Three Hall sensors tell a motor's driver where the eight-pole rotor stands, and this board must hold them true to the stator's teeth without any setting by hand. About the shaft's axis, seen from the shaft end, the sensors stand at a radius of 23.2 mm at 285°, 315° and 345°, each with three legs 1.27 mm apart, in a holder with Ø1.8 pegs at 26 mm, 300° and 330°; the stator offers Ø2.4 dowels at 40 mm, 332° and at 29.5 mm, 83°, and posts for 2.9 mm tapping screws at 41.4 mm, 32° and 272°. The board is fitted from the rear, over a Ø40 magnet and bearing, in a Ø111 bore at about 100 °C, with the sensor cable plugged in from above, 16 mm right of the axis, and live power terminals between 145° and 220° kept free; 5,000 a year.

FR4, 1.6 mm thick, stands the heat and is cheap to rout in panels. The board is a sector from 262° round to 90°, so the side with the power terminals stays open. Its outside is Ø92, and its Ø42.4 bore passes over the magnet and bearing with 1.2 mm to spare all round.

Position comes from the dowels alone. One enters a round Ø2.5 hole, the other a slot 2.5 mm wide and 3.2 mm long that points at the first, so an error in their distance can't jam the board. The dowels stand 57.6 mm apart. Their 0.1 mm of play lets the board turn by about 0.1°; with its sideways shift, the board adds less than 1° electrical of error.

The screws only clamp, through Ø3.4 holes. Two Ø2 holes take the holder's pegs, and nine Ø0.75 holes the sensors' legs. A straight edge 34.5 mm above the axis trims the top.

The model, in CadQuery:

```python
"""Hall board. Its parts are on the underside, which faces the rear cover. A dowel hole and a slot fix the sensors to the teeth: nothing is set."""

import math
import cadquery as cq

FLANGE_D = 200
SLOTS = 12
SLOT_ANGLE = 360 / SLOTS
PHASE_ANGLES = (120, 150, 180)  # a tooth of U, of V and of W; each phase has every third tooth
BETWEEN_HOOKS = 2  # degrees from the middle of a tooth to the free place beside its leads
BOARD_D = 92
BOARD_BORE = 42.4
BOARD_ANGLES = (262, 90)
BOARD_FLAT = 34.5
BOARD_T = 1.6
POST_RADIUS = 41.4
POST_ANGLES = [SLOT_ANGLE * tooth + BETWEEN_HOOKS for tooth in (1, 9)]
BOARD_HOLE = 3.4
DOWELS = [(40, SLOT_ANGLE * 11 + BETWEEN_HOOKS), (29.5, 83)]  # radius and angle of the two moulded dowels that place the board
DOWEL_D = 2.4
DOWEL_PLAY = 0.1
DOWEL_SLOT_L = 3.2
HALL_ANGLES = [angle + 180 - SLOT_ANGLE / 2 for angle in PHASE_ANGLES]  # U, V, W: each behind the slot beside a tooth of its own phase
HALL_RADIUS = 23.2
HALL_PITCH = 1.27
HALL_HOLE = 0.75
HOLDER_PEG_RADIUS = 26
HOLDER_PEG_HOLE = 2


def polar(radius, degrees):
    return radius * math.cos(math.radians(degrees)), radius * math.sin(math.radians(degrees))


def wedge(start, end):
    """A wire that takes in all from one angle counter-clockwise to another."""
    arc = (end - start) % 360
    return cq.Workplane("XY").polyline([(0, 0), *[polar(FLANGE_D, start + arc * k / 3) for k in range(4)]]).close()


HALL_STEP = HALL_ANGLES[1] - HALL_ANGLES[0]

hole, slot = [polar(*dowel) for dowel in DOWELS]
slot_angle = math.degrees(math.atan2(slot[1] - hole[1], slot[0] - hole[0]))
sensors = [
    polar(math.hypot(HALL_RADIUS, y), angle + math.degrees(math.atan2(y, HALL_RADIUS)))
    for angle in HALL_ANGLES
    for y in (-HALL_PITCH, 0, HALL_PITCH)
]

board = (
    cq.Workplane("XY")
    .circle(BOARD_D / 2)
    .circle(BOARD_BORE / 2)
    .extrude(BOARD_T)
    .intersect(wedge(*BOARD_ANGLES).extrude(BOARD_T))
    .cut(cq.Workplane("XY", origin=(0, BOARD_FLAT, 0)).box(BOARD_D, BOARD_D, BOARD_T, centered=(True, False, False)))
)

board = (
    board.faces(">Z")
    .workplane(origin=(0, 0, 0))
    .pushPoints([polar(POST_RADIUS, angle) for angle in POST_ANGLES])
    .hole(BOARD_HOLE)
    .pushPoints([hole])
    .hole(DOWEL_D + DOWEL_PLAY)
    .pushPoints([polar(HOLDER_PEG_RADIUS, angle + HALL_STEP / 2) for angle in HALL_ANGLES[:2]])
    .hole(HOLDER_PEG_HOLE)
    .pushPoints(sensors)
    .hole(HALL_HOLE)
    .pushPoints([slot])
    .slot2D(DOWEL_SLOT_L, DOWEL_D + DOWEL_PLAY, slot_angle)
    .cutBlind(-BOARD_T)
)

result = board
```
